Two level beams, one along each side, carry the deck of a glass breakout table on its legs. Measured from the beam's middle, cross bearers 50.8 mm wide lie on top at ±588, ±759, ±1250 and ±1965 mm, their undersides 717.6 mm above the floor, while the tops of three legs support the beam from -194 to 194 mm and from 1423 to 1933 mm toward each end. Lifting cylinders between the bearers at 588 and 759 mm press each beam down with up to 4.25 kN, under which it should sink by less than 0.5 mm so that the deck stays flat; the yearly need is 80 beams.

Between two legs the beam spans 1229 mm. Taken as simply supported, with 4.25 kN acting 479 mm from one leg, it sees 1.24 kN m.

Square tube of S235, 101.6 x 101.6 x 4.8 mm, has a section modulus of 54 cm³ with its rounded corners. The stress is therefore 23 MPa and the sag 0.27 mm, just over half of what is allowed. The sag, not the stress, justifies a tube of this depth.

It is sawn square to 3980.8 mm, which brings its ends flush with the outer edges of the last bearers (1965 + 25.4 mm). Bearers and legs are welded to its flat faces, so it needs no holes.

The part in CadQuery (millimetres):

```python
"""Breakout girder."""

import cadquery as cq

BEARER_W = 50.8
BEARER_END_Y = 1965
BREAK_FRAME_L = 2 * BEARER_END_Y + BEARER_W
BREAK_GIRDER_W = 101.6
BREAK_GIRDER_WALL = 4.8
RADIUS = 2 * BREAK_GIRDER_WALL
BORE_W = BREAK_GIRDER_W - 2 * BREAK_GIRDER_WALL

bore = (
    cq.Workplane("XY")
    .box(BORE_W, BREAK_FRAME_L, BORE_W)
    .edges("|Y")
    .fillet(RADIUS - BREAK_GIRDER_WALL)
)

result = (
    cq.Workplane("XY")
    .box(BREAK_GIRDER_W, BREAK_FRAME_L, BREAK_GIRDER_W)
    .edges("|Y")
    .fillet(RADIUS)
    .cut(bore)
)
```
